The sheet-steel roof of an outdoor battery cabinet is screwed down on a welded frame. The joint between them needs a seal. Positions count from the middle of the frame.

- The frame's top is a rectangle of 40 mm wide rails, 920 x 1,400 mm outside.
- The roof lies 4 mm above the rails. It rests on four round bosses, 40 mm in diameter, at (±440, ±680) mm.
- Six screws pass the joint in 8 mm sleeves, at (±440, -340), (±440, 210) and (0, ±680) mm.
- Before the relief panels open, gas at 0.05 bar may lift the roof's edge between screws by an estimated 1.2 mm. The joint should stay closed.
- Driving rain and dust, IP54, -20 to +40 °C.
- We build 500 cabinets a year, with one seal each.

Here the screws stand in the middle of the rails, so a narrow strip beside them would have little room. I use nearly the whole rail instead: a ring 36 mm wide, 916 x 1,396 mm outside, which stays 2 mm inside the rails' edges. It is cut in one piece from foam sheet.

The foam is 6 mm thick and squeezed to 4 mm. Those 2 mm let it follow the estimated lift of 1.2 mm, which is still to be tested.

Six holes of 11 mm clear the screws' sleeves by 1.5 mm all round.

At each corner a 40.5 mm cut goes round the boss. It breaks through the ring's outer edges and would leave a loose scrap outside, so the corner is cut away square. Inside the boss about 6 mm of foam runs on without a break, and this keeps the seal closed.

The part in build123d (millimetres):

```python
"""Roof gasket."""

from build123d import *

FRAME_W = 920
FRAME_D = 1400
SIDES = (-1, 1)
TUBE = 40
LIFT_BOSS = 40
BAY = FRAME_W / 2 - TUBE  # half the clear width
POST_X = BAY + TUBE / 2
SEAL_T = 6
PANEL_HOLE = 11
ROOF_SCREW_Y = (360, 910)  # two screws along each side of the roof; each end has one in its middle
CUT = Mode.SUBTRACT
ORIGIN = [(0, 0, 0)]
WAYS = {"+X": ((1, 0, 0), (0, 1, 0)), "-X": ((-1, 0, 0), (0, -1, 0)), "+Y": ((0, 1, 0), (-1, 0, 0)),
        "-Y": ((0, -1, 0), (1, 0, 0)), "+Z": ((0, 0, 1), (1, 0, 0)), "-Z": ((0, 0, -1), (1, 0, 0))}


def at(x=0, y=0, z=0, way="+Z", spin=0):
    """A place whose z points along way; on an upright face its y points up."""
    return Location(Plane((x, y, z), x_dir=WAYS[way][1], z_dir=WAYS[way][0])) * Rot(0, 0, spin)


def span(size, middle=0):
    return middle - size / 2, middle + size / 2


def corners(pitches, x=0, y=0):
    return [(u, v) for u in span(pitches[0], x) for v in span(pitches[1], y)]


def level(spots, z):
    return [(x, y, z) for x, y in spots]


def boss(d, length, spots=ORIGIN, way="+Z", mode=Mode.ADD):
    with Locations(*[at(*spot, way) for spot in spots]):
        Cylinder(d / 2, length, align=(Align.CENTER, Align.CENTER, Align.MIN), mode=mode)


def drill(d, depth, spots=ORIGIN, way="+Z"):
    boss(d, depth, spots, way, CUT)


def prism(sketch, axis, ends, mode=Mode.ADD):
    """Extrudes a section along X (drawn in y, z), Y (in x, z) or Z (in x, y)."""
    plane = {"X": Plane.YZ.offset(ends[0]), "Y": Plane.XZ.offset(-ends[1]), "Z": Plane.XY.offset(ends[0])}[axis]
    extrude(plane * sketch, amount=ends[1] - ends[0], dir=plane.z_dir, mode=mode)


def rounded(w, h, r, spots=((0, 0),)):
    with BuildSketch() as shape:
        with Locations(*spots):
            RectangleRounded(w, h, r)
    return shape.sketch


def ring(w, h, width, t, r=3):
    prism(rounded(w, h, r), "Z", (0, t))
    prism(rounded(w - 2 * width, h - 2 * width, r), "Z", (0, t), CUT)


ROOF_HOLES = corners((2 * POST_X, FRAME_D - TUBE))
ROOF_SCREWS = [(s * POST_X, y - FRAME_D / 2) for s in SIDES for y in ROOF_SCREW_Y] + [(0, y) for y in span(FRAME_D - TUBE)]

with BuildPart() as gasket:
    ring(FRAME_W - 4, FRAME_D - 4, TUBE - 4, SEAL_T)
    drill(LIFT_BOSS + 0.5, SEAL_T, level(ROOF_HOLES, 0))
    drill(PANEL_HOLE, SEAL_T, level(ROOF_SCREWS, 0))
    with Locations(*corners((FRAME_W, FRAME_D))):
        Box(1.5 * TUBE, 1.5 * TUBE, 2 * SEAL_T, mode=CUT)

result = gasket.part
```
